We need a tie for the skid ends of an outdoor transformer, 160 a year. A skid is two steel channels, 120 mm high, standing with their flat backs 164 mm apart and their flanges outward. The webs are 7 mm thick.

At each end a foot plate, 8 mm thick and 190 mm long, already joins the webs at the bottom. Your part joins them at the top, so that neither web can lean. An M24 anchor comes up through the foot plate 145 mm from the skid's end. Its nut is tightened from that open end, so leave 90 mm free above the foot plate.

The three overhead lines can each pull sideways with 625 N. Shared by four skid ends, that is 0.47 kN here. The part stays outdoors, in rain and frost.

Joined only at the bottom, each web could lean about its lower weld. A second plate between the top edges closes the skid's end into a four-sided frame.

The part is a plain rectangle cut from S235 plate, 164 mm wide to fill the gap. At 190 mm long it runs from the skid's end to 45 mm past the anchor, so the frame is closed where the side load goes into the ground.

Strength does not set the thickness. A side load of 470 N at the top of the frame bends the plate at its welded ends. With 112 mm between the middles of the two plates, that is 470 × 112 / 4 = 13 160 N mm. Over a section modulus of 190 × 8² / 6 = 2027 mm³ it makes 6.5 MPa, and S235 yields at 235 MPa. I chose 8 mm because it is close to the 7 mm webs, so both sides of the weld take the heat alike. Set flush with the channels' tops, it leaves 120 - 8 - 8 = 104 mm above the foot plate for the nut and a spanner.

It is tumbled to take off the sharp edges, and painted after welding.

The model, in build123d:

```python
"""Skid top plate."""

from build123d import *

SKID_GAP = 164
SKID_PLATE_L = 190
SKID_PLATE_T = 8


def pierce(holes):
    """Round holes (x, y, diameter) in the sketch at hand."""
    for diameter in {h[2] for h in holes}:
        with Locations(*[h[:2] for h in holes if h[2] == diameter]):
            Circle(diameter / 2, mode=Mode.SUBTRACT)


length = SKID_GAP
width = SKID_PLATE_L
thickness = SKID_PLATE_T
holes = ()
corner = 0
window = None

with BuildPart() as part:
    with BuildSketch() as sketch:
        Rectangle(length, width)
        if corner:
            fillet(sketch.vertices(), corner)
        if window:
            RectangleRounded(*window, mode=Mode.SUBTRACT)
        pierce(holes)
    extrude(amount=thickness)

result = part.part
```
